Four motor leads, 5 and 6 mm thick, pass through the hollow gearbox that rolls a robot's forearm, and this part keeps them off the gearbox's bore, which spins at up to 3,750 rpm. Take the front face of the forearm's mounting web as zero: the web has a 27 mm hole and three M3 threads on a 38 mm circle, and the spinning bore, 36 mm at its narrowest, lies from 9 to 106 mm behind it. In front, within a 76 mm bore, a round rubber insert of 26 x 10 mm must grip the leads 229 mm from zero; the forearm turns ±150 degrees, which twists the leads, and 300 arms are built a year.

The sleeve turns with the forearm, so the leads touch only a surface that moves slowly. It reaches 111 mm behind the web, 5 mm past the end of the spinning bore. At 26.8 mm outside it slides into the 27 mm hole and keeps 4.6 mm from the spinning metal.

The 23 mm bore leaves the four leads slack to twist. At the front it opens to 26 mm for the insert, 229 mm out. There the tube is 31 mm thick outside, because it stands free. A flange of 47 x 3 mm takes the three M3 screws.

Acetal is slippery, so the moving leads do not chafe, and it turns cleanly. The part is 352 mm long, so it is turned from rod and drilled from both ends. A mould of that length would not pay at 300 a year.

The part in CadQuery (millimetres):

```python
"""Cable sleeve. z runs forward along the forearm's axis, and the front face of the web is z = 91."""

import cadquery as cq

CLEARANCE = {3: 3.4, 4: 4.5, 5: 5.5, 6: 6.6, 8: 9, 10: 11, 12: 13.5, 16: 18}
J4_OUTPUT_Z = 25
SLEEVE_INSERT = (26, 10)
J4_SEAT = 58
HOLLOW_WEB = 8
SLEEVE_D, SLEEVE_BORE, SLEEVE_FLANGE, SLEEVE_FLANGE_T, SLEEVE_END, SLEEVE_CIRCLE, SLEEVE_NOSE = 27, 23, 47, 3, -20, 38, 31
SLEEVE_GRIP = 320  # where the leads are held in the forearm

J4_OUTPUT_X = J4_SEAT + J4_OUTPUT_Z
SLEEVE_X = J4_OUTPUT_X + HOLLOW_WEB
SLEEVE_FACE = SLEEVE_X + SLEEVE_FLANGE_T
SLEEVE_TIP = SLEEVE_GRIP + SLEEVE_INSERT[1] + 2
OUT_EDGE, IN_EDGE = 0.5, 0.6  # chamfers

# outlines of (radius, height)
body_r, flange_r, nose_r = (SLEEVE_D - 0.2) / 2, SLEEVE_FLANGE / 2, SLEEVE_NOSE / 2
SLEEVE_OUT = [
    (body_r - OUT_EDGE, SLEEVE_END),
    (body_r, SLEEVE_END + OUT_EDGE),
    (body_r, SLEEVE_X),
    (flange_r - OUT_EDGE, SLEEVE_X),
    (flange_r, SLEEVE_X + OUT_EDGE),
    (flange_r, SLEEVE_FACE - OUT_EDGE),
    (flange_r - OUT_EDGE, SLEEVE_FACE),
    (nose_r, SLEEVE_FACE),
    (nose_r, SLEEVE_TIP - OUT_EDGE),
    (nose_r - OUT_EDGE, SLEEVE_TIP),
]

bore_r, insert_r = SLEEVE_BORE / 2, SLEEVE_INSERT[0] / 2
SLEEVE_IN = [
    (bore_r + IN_EDGE, SLEEVE_END),
    (bore_r, SLEEVE_END + IN_EDGE),
    (bore_r, SLEEVE_GRIP - IN_EDGE),
    (bore_r + IN_EDGE, SLEEVE_GRIP),
    (insert_r, SLEEVE_GRIP),
    (insert_r, SLEEVE_TIP - IN_EDGE),
    (insert_r + IN_EDGE, SLEEVE_TIP),
]

screws = (
    cq.Workplane("XY", origin=(0, 0, SLEEVE_FACE + 1))
    .polarArray(SLEEVE_CIRCLE / 2, 0, 360, 3)
    .circle(CLEARANCE[3] / 2)
    .extrude(-(SLEEVE_FLANGE_T + 1.5))
)

sleeve = (
    cq.Workplane("XZ")
    .polyline(SLEEVE_OUT + SLEEVE_IN[::-1])
    .close()
    .revolve(360, (0, 0, 0), (0, 1, 0))
    .cut(screws)
)

result = sleeve
```
